Design the piece that closes the end of a cart's front cross beam and holds the side of its plastic nose. Taking the centre of the 40 x 40 mm beam end as datum, the nose is held by two M6 screws, one at the datum and one 85 mm further aft and 14 mm higher, and the nose's inner face lies 6 mm outboard of the beam's end. A hand may push on the nose with 200 N at the rear screw; each cart has a left and a right beam end, so 120 pieces are needed a year, for outdoor use.

The gap between beam and nose sets the thickness: a flat 6 mm plate of S235, laser-cut. Both screw holes are tapped M6 right through. Six millimetres gives six turns of thread, and the screws need no loose nuts behind the nose.

Over the beam the plate is 44 mm long fore and aft, which leaves a 2 mm ledge at front and back for the weld. From there a tongue runs aft to the second screw and tapers from about 41 to 22 mm, as the bending moment falls. At its root, 200 N x 63 mm on a 41 x 6 section gives about 51 MPa.

The plate is flat and threaded through, so turned over it serves the other side of the cart. It is welded to the beam and powder coated with it.

The part in FreeCAD (millimetres):

```python
"""Cowl cap for the cart's left side. The origin is the centre of the beam's end; x points up, y forward and z outboard."""

import FreeCAD as App
import Part
from FreeCAD import Vector

CAP_T = 6
WALL = 3
NOSE_SCREWS = [Vector(14, -85, CAP_T + WALL), Vector(0, 0, CAP_T + WALL)]


def make_cowl_cap():
    points = [(-20, 22), (-20, -22), (2, -97), (24, -97), (20, 22)]
    corners = [Vector(x, y, 0) for x, y in points]
    cap = Part.Face(Part.makePolygon(corners + corners[:1])).extrude(Vector(0, 0, CAP_T))
    upright = [e for e in cap.Edges if e.BoundBox.ZLength > CAP_T / 2]
    cap = cap.makeFillet(8, [e for e in upright if e.CenterOfMass.y < -96])
    upright = [e for e in cap.Edges if e.BoundBox.ZLength > CAP_T / 2]
    cap = cap.makeFillet(5, [e for e in upright if e.CenterOfMass.y > -23])
    for screw in NOSE_SCREWS:
        cap = cap.cut(Part.makeCylinder(6 / 2, 10, screw, Vector(0, 0, -1)))
    return cap


result = make_cowl_cap()
Part.show(result)
```
